A spiral spring's outer end must be anchored inside a round steel case of 76 mm inner radius and 1.5 mm wall. The strip, 52 mm wide, ends in a U-shaped hook with 6.3 mm between its legs, open along the case's circumference and centred 69.5 mm from the axis; the anchor has to reach into that U and pass the pull to the wall. At full wind the torque is 16.7 N m. The wall is straight from 3 mm behind the strip's front edge to 33 mm behind it, with rounded corners beyond: the front one turns inward to the case's floor, the rear one outward to a flange. There a lid of 76.5 mm inner radius carries on and covers the rest of the strip. Everything runs in grease. Make 4,000 a year.

The pull is 16.7 N m / 69.5 mm = 240 N, so a bent strip of 2 mm S355, spot-welded to the wall, is enough. Over its 2 x 42 mm section that is 3 N/mm². The hook pushes on the tongue's tip, and the middle of the foot lies 3 mm inside the line of that push. This adds up to 240 N x 3 mm / 28 mm³ = 26 N/mm² of bending, still far below the 355 N/mm² at which S355 yields.

One end is a 12 mm foot that lies on the wall. Only the front 28 mm of its width have straight wall behind them, so the weld spots go there; the other 14 mm reach back into the lid. From there a bend of 27° leads into a straight leg of 30.3 mm, which stands free of the curved wall. At its tip there are 5.5 mm between leg and wall, room for the outer leg of the spring's hook.

The width of 42 mm is 5 mm short of the strip at each edge. That keeps the tongue out of the case's front corner and still supports the hook over most of its width. Both flats are straight, so a laser-cut rectangle and a single bend make the part.

CAD program (FreeCAD, mm):

```python
"""Spring tongue. Spot-welded inside the case; the main spring's outer end hooks over it.

The case's axis is z, which points back; z = 0 is the tongue's front edge, 5 mm behind the strip's.
"""

import math
import FreeCAD as App
import Part
from FreeCAD import Vector

TONGUE_T, TONGUE_W, TONGUE_START, TONGUE_HEADING, TONGUE_PATH = 2, 42, Vector(-69.5, -2.8, 0), 90, [30.3, (3, -27), 12]


def polar(r, angle):
    return Vector(r * math.cos(math.radians(angle)), r * math.sin(math.radians(angle)), 0)


def path(start, heading, moves):
    """A line of straights (a length) and bends (radius, degrees to the left)."""
    at, edges = start, []
    for move in moves:
        if isinstance(move, tuple):
            radius, turn = move
            to_centre = heading + math.copysign(90, turn)
            centre = at + polar(radius, to_centre)
            middle = centre - polar(radius, to_centre + turn / 2)
            end = centre - polar(radius, to_centre + turn)
            edges.append(Part.Arc(at, middle, end).toShape())
            heading += turn
        else:
            end = at + polar(move, heading)
            edges.append(Part.makeLine(at, end))
        at = end
    return edges, at


def strip(start, heading, moves, t):
    """The edge view of a strip, t thick, that is bent along a path."""
    sides, starts, ends = [], [], []
    for d in (t / 2, -t / 2):
        side_start = start + polar(d, heading + 90)
        side_moves = [(m[0] - d * math.copysign(1, m[1]), m[1]) if isinstance(m, tuple) else m for m in moves]
        side, side_end = path(side_start, heading, side_moves)
        sides.append(side)
        starts.append(side_start)
        ends.append(side_end)
    outline = sides[0] + [Part.makeLine(*ends)] + sides[1][::-1] + [Part.makeLine(*starts)]
    return Part.Face(Part.Wire(outline))


tongue = strip(TONGUE_START, TONGUE_HEADING, TONGUE_PATH, TONGUE_T).extrude(Vector(0, 0, TONGUE_W))

result = tongue
Part.show(result)
```
